- Front door of a wall-hung electrical box, 400 × 300 outside.
- Datum: its front face and middle.
- Box: a sealing lip runs round with its outer face 9.8 inside the box's outline, and its edge 4.7 behind the datum. The rim behind it is at 19.
- Foam 5 thick, stuck inside the door, must be squeezed 25 to 40%.
- Four M6 screws at x ±179, v ±129, in welded pillars that may be 0.5 out of place. Sealing washers are 14 across.
- Hinge barrels, 6.5 diameter, join its right edge from inside: axis x 194.5, 11 behind the datum, 200 apart.
- Instrument at v 73: cut-out 92 to 92.8 square when finished.
- Rating plate: 2.5 mm rivets at x 83.5 and 162.5, v 73.
- Load: own weight plus 0.2 kg when open; 70 N of clip force round the cut-out.
- Indoors; 1,000 a year.

A door seen from the front wants closed, smooth corners. Folding would leave four to weld and grind on every door, so the 13 mm skirt is drawn in one press stroke from 1.21 mm DC01, and the holes are pierced afterwards. Drawing asks for round shapes: 6 mm at the corners and 3.7 mm along the front edge.

At 398 × 298 mm it sits 1 mm inside the box's outline. The skirt stops 6 mm short of the rim, and leaves a 7.6 mm gutter outside the lip for the hinges. The sheet's inner face lies 3.5 mm in front of the lip, which squeezes the foam by 30%.

The cut-out is 92.4 mm, and still over 92.1 mm under 0.12 mm of powder. Screw holes of 8 mm give M6 screws 1 mm of play all round, and the washers still cover them. Open, the door weighs about 1.4 kg, which loads each hinge sideways with 14 × 195 / 200 = 14 N.

CAD program (FreeCAD, mm):

```python
"""Cover."""

import FreeCAD as App
import Part
from FreeCAD import Vector

WIDTH = 400
HEIGHT = 300
SHEET = 1.21
COVER_W, COVER_H, SKIRT, CORNER_R, EDGE_R = 398, 298, 13, 6, 3.7
SCREW_INSET = 21
COVER_HOLE = 8
LABEL_AT = (123, 73)
LABEL_RIVETS = 79
LABEL_HOLE = 2.9
PANEL_V = 73
CUTOUT = 92.4
CORNERS = [(-1, -1, 0), (1, -1, 90), (1, 1, 180), (-1, 1, 270)]  # side, side, turn that points inward


def grid(across, up, x=0, v=0):
    return [(x + i * across / 2, v + j * up / 2) for i, j, _ in CORNERS]


COVER_SCREWS = grid(WIDTH - 2 * SCREW_INSET, HEIGHT - 2 * SCREW_INSET)
LABEL_HOLES = [(LABEL_AT[0] + s * LABEL_RIVETS / 2, LABEL_AT[1]) for s in (-1, 1)]


def cover_form(inset, depth=SKIRT):
    """The cover's outside, or with an inset its inside, as a solid behind z = 0."""
    w, h = COVER_W - 2 * inset, COVER_H - 2 * inset
    form = Part.makeBox(w, h, depth, Vector(-w / 2, -h / 2, -inset - depth))
    upright = [e for e in form.Edges if e.BoundBox.ZLength > depth / 2]
    form = form.makeFillet(CORNER_R - inset, upright)
    front = [e for e in form.Edges if abs(e.CenterOfMass.z + inset) < 1e-4]
    return form.makeFillet(EDGE_R - inset, front)


outside, inside = cover_form(0), cover_form(SHEET)
cover = outside.cut(inside)

# The openings run from above the face into the hollow behind it
through = 3 * SHEET
openings = [
    Part.makeBox(CUTOUT, CUTOUT, through, Vector(-CUTOUT / 2, PANEL_V - CUTOUT / 2, -2 * SHEET))
]
for x, y in COVER_SCREWS:
    openings.append(Part.makeCylinder(COVER_HOLE / 2, through, Vector(x, y, -2 * SHEET)))
for x, y in LABEL_HOLES:
    openings.append(Part.makeCylinder(LABEL_HOLE / 2, through, Vector(x, y, -2 * SHEET)))

result = cover.cut(openings)
Part.show(result)
```
